- Closes the electrical box on a sprue picker's column, and carries the operator's switches. Mains voltage lies behind it, so it must be earthed.
- Tray behind it: 108 wide over its side lips, 280 high, with top and bottom plates that reach 56.4 out from the column; their outer corners have a 5 mm radius.
- The tray has M4 threads in its right lip only, 12 from the column, 60 above and below the middle.
- Positions on the front, from its middle: rocker switch, cut-out 22 x 28.5, 20 left and 107 up; 6 mm lamp, 28 right and 108 up; toggle with M6 bush, 3 right and 62 up; buzzer behind, 28 left and 54 up.
- The rocker switch snaps into 1.2 mm sheet.
- Workshop air with oil mist and dust; 500 a year.

The tray already has a top and a bottom, so the cover needs only a front and two sides: one sheet bent to a U. DC01 of 1.21 mm suits the rocker switch's catches and bends well. The laser cuts all openings in the same pass, with no punch tools to pay for at 500 a year.

Inside it is 108 wide, with 5 mm bend radii that follow the tray's corners. The sides end 1 mm short of the column, so they never hold the cover off its seat.

Two M4 screws enter the right side through 5.2 mm holes; the extra room takes up the scatter of the bends and the paint. A 4.5 mm hole higher on that side is for the earth screw. Paint would insulate it, so a round of 12 mm about this hole is masked on the inside before painting: the earth nut, 8 mm over its corners, clamps on bare metal. Grease over the finished joint keeps rust off the rim that stays bare.

Lamp and toggle have 6.2 mm holes. In front of the buzzer are five slots, 14 to 30 long. They let the sound out, and at 3 mm wide keep fingers away from the mains.

The model, in build123d:

```python
"""Control cover: x to the right, y up, z out from the column; the origin lies on the column, behind the front's middle."""

from collections import namedtuple
from math import radians, tan
from build123d import *

X = Vector(1, 0, 0)
Y = Vector(0, 1, 0)
CUT, KEEP = Mode.SUBTRACT, Mode.INTERSECT
LEAD = 0.5  # lead-in chamfer
SHEET = 1.21
Holes = namedtuple("Holes", "kind d depth way spots through pitch sink")


def plain(d, depth, way, spots, through=True, sink=None):
    return Holes("plain", d, depth, way, [Vector(p) for p in spots], through, None, sink)


def core_size(holes):
    return round(holes.d - holes.pitch + 0.001, 1)


def drilled_depth(holes):
    return holes.depth + 3 * holes.pitch if holes.kind == "tapped" and not holes.through else holes.depth


def on(spot, way, x=None):
    """The place at spot whose z points along way."""
    return Plane(origin=Vector(spot), z_dir=way, x_dir=x).location


def outline(corners, plane=Plane.XY):
    """A face through corners (u, v) or (u, v, radius)."""
    face = Face(Wire.make_polygon([c[:2] for c in corners]))
    for c in corners:
        if len(c) > 2:
            face = face.fillet_2d(c[2], [face.vertices().sort_by_distance((*c[:2], 0))[0]])
    return plane * (face if face.normal_at().Z > 0 else -face)


def spun(profile):
    return Solid.revolve(outline(profile, Plane.XZ), 360, Axis.Z)


def block(xs, ys, zs, mode=Mode.ADD):
    with Locations(Vector(*(sum(s) / 2 for s in (xs, ys, zs)))):
        Box(*(abs(s[1] - s[0]) for s in (xs, ys, zs)), mode=mode)


def drill(*sets):
    for h in sets:
        r, end = h.d / 2, h.depth + 0.5 * h.through
        if h.sink:
            mouth = [(h.sink[0] / 2, 0.01), (h.sink[0] / 2, -h.sink[1]), (r, -h.sink[1])]
        elif h.kind == "fitted":
            lead = LEAD if h.d > 6 else 0.3
            mouth = [(r + lead + 0.01, 0.01), (r, -lead)]
        else:
            mouth = [(r, 0.01)]
        foot = [(r, -end)]
        if h.kind == "tapped" and not h.through:
            r, end = core_size(h) / 2, drilled_depth(h)
            foot += [(r, -h.depth), (r, -end)]
        point = r * tan(radians(20)) if h.kind in ("plain", "tapped") and not h.through else 0
        tool = spun([(0, 0.01), *mouth, *foot, (0, -end - point)])
        add([on(p, h.way) * tool for p in h.spots], mode=CUT)


RAIL_X = 64
BOX_Z = 414


def folded(width, length, t, r):
    """A flange along the y axis that rises from the sheet's edge at x = 0 to z = length, its bend included."""
    with BuildPart() as flange:
        with BuildSketch(Plane.XZ):
            with Locations((0, r + t)):
                Circle(r + t)
                Circle(r, mode=CUT)
                Rectangle(r + t, r + t, align=(Align.MIN, Align.MAX), mode=KEEP)
            with Locations((r, r + t)):
                Rectangle(t, length - r - t, align=(Align.MIN, Align.MIN))
        extrude(amount=width / 2, both=True)
    return flange.part


Case = namedtuple("Case", "w h deep place")
CONTROL = Case(108, 280, 57, on((RAIL_X, 0, BOX_Z), X, Y))
LIP_HOLE_Z = 12
COVER_R = 5
COVER_SCREW_Y = 60
COVER_HOLE = 5.2
MAINS_SWITCH, MAINS_CUT, LAMP_AT, TOGGLE_AT = (-20, 107), (22, 28.5), (28, 108), (3, 62)
BUZZER_AT, BUZZER_SLOTS, BUZZER_PITCH = (-28, 54), (14, 26, 30, 26, 14), 9


def lip_holes(case, d, sides, out=0):
    return [plain(d, SHEET, s * X, [(s * (case.w / 2 + out), k * COVER_SCREW_Y, LIP_HOLE_Z) for k in (-1, 1)]) for s in sides]


CONTROL_COVER_SCREWS = lip_holes(CONTROL, COVER_HOLE, [1], SHEET)
COVER_EARTH = plain(4.5, SHEET, X, [(CONTROL.w / 2 + SHEET, 120, 40)])  # a round of 12 about it is masked inside before painting: the earth nut needs bare metal
CONTROL_COVER_HOLES = [*CONTROL_COVER_SCREWS, COVER_EARTH]


def control_windows():
    with BuildSketch() as windows:
        with Locations(MAINS_SWITCH):
            Rectangle(*MAINS_CUT)
        with Locations(LAMP_AT, TOGGLE_AT):
            Circle(3.1)
        for k, length in enumerate(BUZZER_SLOTS):
            with Locations((BUZZER_AT[0], BUZZER_AT[1] + (k - 2) * BUZZER_PITCH)):
                SlotOverall(length, 3)
    return windows.sketch


case = CONTROL
holes = CONTROL_COVER_HOLES
windows = control_windows()

u, top = case.w / 2 - COVER_R, case.deep + SHEET
with BuildPart() as sheet:
    block((-u, u), (-case.h / 2, case.h / 2), (case.deep, top))
    for angle in (0, 180):
        add(Rot(0, 0, angle) * Pos(u, 0, top) * Rot(180, 0, 0) * folded(case.h, top - 1, SHEET, COVER_R))
    drill(*holes)
    if windows:
        extrude(Pos(0, 0, case.deep) * windows, SHEET, mode=CUT)

result = sheet.part
```
